A pallet stacker carries two batteries, one above the other, in a steel bay. This part carries the upper one in its tray. Positions are u, rearward from the bay's front wall, and v, outward from its inner wall.

- The front wall reaches only from v = 164 outward, and meets the outer wall in a bend of 6 mm inside radius. Inward of v = 164 the plate in front stands 5 mm further forward. The inner wall ends at u = 171.
- Outer wall at v = 286. It ends at u = 145; behind that a moulded cover continues in its plane and needs 10 mm of room. The cover's rear skin is at u = 199.
- Tray: u 0 to 179, v 0 to 271, flat underneath. Its two M6 screws are at u = 187, v = 19.5 and 251.5.
- Tray and battery weigh 24 kg; allow three times that over bumps.
- The lower battery's top is 48 mm below the tray, and its terminal caps rise 23 mm. With the tray out, a socket must reach the terminals at u = 89.5, v = 35.5 and 235.5, with 20 mm free to each side.
- An 11 mm cable rises at u = 27, v = 278.
- Indoor use; 800 a year.

The tray has to be held at its edges while the middle stays open for a socket. That makes a flat C, open to the rear, laser-cut from 6 mm S235 and welded to the bay walls from below, as the tray lies against the front and inner walls and a bead on top would lift it. Because the walls carry most of its edges, 24 kg bends it little. The rear ends of the arms stand free, the outer one for 60 mm. A quarter of the 72 kg allowed over bumps, 177 N at its tip, then puts about 90 MPa on its narrowest section, 14.5 x 6 mm, which begins 44.5 mm from the tip; S235 yields at 235 MPa.

The opening is 240 mm wide, so each arm stops 20 mm outside a terminal's centre. The tray still rests on about 15 mm along both sides and 20 mm at the front. At 6 mm thick the frame leaves 19 mm above the terminal caps.

The arms widen at the rear to about 27 mm, where the two M6 holes are tapped straight into the plate. A 20 x 16 mm notch in the outer edge lets the cable rise beside the tray. At the end of the outer wall the edge steps in by 16 mm to clear the moulded cover, on a slant from u = 135 to 151. At u = 145, where the cover starts, the edge is thus 10 mm in, which is what the cover needs; a slant from u = 140 to 156 would leave it only 5 mm.

The part in build123d (millimetres):

```python
"""Tray frame. Carries the upper tray; with that tray out, a socket reaches the lower battery's terminals from above.

Drawn in the truck's coordinates: x = -195 - u and y = -106 - v, so the near side is the outer wall's. z = 0 is the frame's underside.
"""

import math
from build123d import *

SIDES = (-1, 1)  # near side, far side
MAST_REAR = -184
BODY_Y = 397
BODY_T = 5
WALL_EDGE_LOW = -343
BULKHEAD_T = 6
BULKHEAD_REAR = MAST_REAR - BULKHEAD_T
BODY_FRONT = BULKHEAD_REAR - BODY_T
PARTITION_Y = -106
BATTERY = (168, 260, 211)
TRAY_T = 3
TRAY_PLAY = 2.5
TRAY_EAR = 106
TRAY_SCREW = (-97.5, 116)
FRAME_T, FRAME_BAR, FRAME_ROOM, LINK_X, LINK_NOTCH = 6, 20, 20, -222, (20, 16)  # under the upper tray, with room round each terminal
BATTERY_X, BATTERY_Y = (wall - size / 2 - TRAY_PLAY - TRAY_T for wall, size in zip((BODY_FRONT, PARTITION_Y), BATTERY))
TERMINAL_Y = 100


def contour(points, closed=True):
    """Lines through points (u, v); a third number rounds that corner."""
    return rounded([Vector(p[0], p[1]) for p in points], [p[2] if len(p) > 2 else 0 for p in points], closed)


def rounded(spots, radii, closed):
    stops = []
    for k, (here, radius) in enumerate(zip(spots, radii)):
        if radius <= 0:
            stops.append((here, None, here))
            continue
        back, on = (spots[k - 1] - here).normalized(), (spots[(k + 1) % len(spots)] - here).normalized()
        half = math.radians(back.get_angle(on)) / 2
        reach, bulge = radius / math.tan(half), radius / math.sin(half) - radius
        stops.append((here + back * reach, here + (back + on).normalized() * bulge, here + on * reach))
    edges = []
    for k, (start, middle, end) in enumerate(stops):
        if middle is not None:
            edges.append(Edge.make_three_point_arc(start, middle, end))
        following = stops[(k + 1) % len(stops)][0]
        if (closed or k < len(stops) - 1) and (following - end).length > 1e-6:
            edges.append(Edge.make_line(end, following))
    return edges


def outline(points):
    """The face inside a contour, looking up."""
    area = sum(a[0] * b[1] - a[1] * b[0] for a, b in zip(points, [*points[1:], points[0]]))
    return Face(Wire(contour(points if area > 0 else points[::-1])))


TRAY_SCREWS = [(BATTERY_X + TRAY_SCREW[0], BATTERY_Y + s * TRAY_SCREW[1]) for s in SIDES]

wall, rear, pad_front = BODY_T - BODY_Y, BATTERY_X - TRAY_EAR, TRAY_SCREWS[0][0] + 10
near, far = (BATTERY_Y + s * (TERMINAL_Y + FRAME_ROOM) for s in SIDES)
near_pad, far_pad = (y - s * 8 for (_, y), s in zip(TRAY_SCREWS, SIDES))
inner, step, notch = BODY_FRONT - FRAME_BAR, wall + LINK_NOTCH[1], [LINK_X + s * LINK_NOTCH[0] / 2 for s in SIDES]
# the slant is 10 mm in at u = 145, where the moulded cover starts
outside = [(rear, step, 4), (WALL_EDGE_LOW - 3, step), (WALL_EDGE_LOW + 13, wall), (notch[0], wall), (notch[0], step, 6), (notch[1], step, 6), (notch[1], wall), (BODY_FRONT - 8, wall), (BODY_FRONT, wall + 8), (BODY_FRONT, PARTITION_Y), (rear, PARTITION_Y, 4)]
inside = [(rear, far_pad, 4), (pad_front, far_pad), (pad_front + 12, far), (inner, far, 10), (inner, near, 10), (pad_front + 12, near), (pad_front, near_pad), (rear, near_pad, 4)]
with BuildPart() as plate:
    with BuildSketch():
        add(outline([*outside, *inside]))
        with Locations(*TRAY_SCREWS):
            Circle(3, mode=Mode.SUBTRACT)
    extrude(amount=FRAME_T)

result = plate.part
```
